- One of a pair of bearers that carry a 55 kg table-top robot arm and let it be clamped to a workshop table.
- Datum: the arm's vertical axis, forward positive.
- The arm's foot lies on top, from −99 to +99 mm. Two M10 bolts hold it at −80 and +80, each in a sliding nut 20 mm long and 19.4 mm wide. The bolt tips reach 12.5 mm below the top face.
- Two clamps grip the outer side at −114 and +86, with M8 screws in sliding nuts, 22.5 mm above the table. Each clamp bears on the rail with a face 20 mm wide.
- Each end takes a push-in cap with a 10 mm peg.
- Load: up to 1 kN upward at an M10 bolt when the arm runs onto a stop.
- Dry workshop with some coolant mist. 600 a year.

Both the top and the side need nuts that slide, so a slotted aluminium profile does the job with one saw cut and no drilling. The clamp screws at 22.5 mm sit at mid-height of a 45 x 45 section.

The slot opens 11 mm wide, enough for M10, and widens to 20 mm behind 4 mm lips for the nut. It is 14 mm deep, but the floor is only 8 mm wide between 45° flanks, and a square 10 mm bolt end would meet these at 13 mm. That leaves the bolt tip 0.5 mm to spare, and its chamfer adds a little.

At 1 kN each lip takes 500 N over the nut's 20 mm. With the full 4.5 mm overhang as lever, that is 2,250 N mm / 53 mm³ = 42 MPa, before bolt preload; 6063-T6 carries that easily.

The length is 257 mm, from −142.5 to +114.5. That leaves 28.5 mm beyond each clamp screw, so the clamps bear fully, and the rail supports the whole length of the foot. A 10 mm core hole takes the cap's peg.

The part in CadQuery (millimetres):

```python
"""Rail. Z runs forward along it and Y up, from its middle, which lies 14 mm behind the arm's axis."""

import cadquery as cq

RAIL = 45
RAIL_LEN = 257
RAIL_CORNER = 3
RAIL_CORE = 10
SLOT_W, SLOT_LIP, SLOT_ROOM, SLOT_DEPTH = 11, 4, 20, 14


def slot_outline():
    """The T-slot in one side of the rail, from lip to lip."""
    top, half = RAIL / 2, [(SLOT_W / 2, 0), (SLOT_W / 2, SLOT_LIP), (SLOT_ROOM / 2, SLOT_LIP), (SLOT_ROOM / 2, 2 * SLOT_LIP), (SLOT_ROOM / 2 + 2 * SLOT_LIP - SLOT_DEPTH, SLOT_DEPTH)]
    return [(x, top - depth) for x, depth in half] + [(-x, top - depth) for x, depth in half[::-1]]


rail = (
    cq.Workplane("XY")
    .box(RAIL, RAIL, RAIL_LEN)
    .edges("|Z")
    .fillet(RAIL_CORNER)
    .faces(">Z")
    .workplane(origin=(0, 0, 0))
    .hole(RAIL_CORE)
)

slot = cq.Workplane("XY", origin=(0, 0, -RAIL_LEN / 2)).polyline(slot_outline()).close().extrude(RAIL_LEN)
for i in range(4):
    rail = rail.cut(slot.rotate((0, 0, 0), (0, 0, 1), 90 * i))

result = rail
```
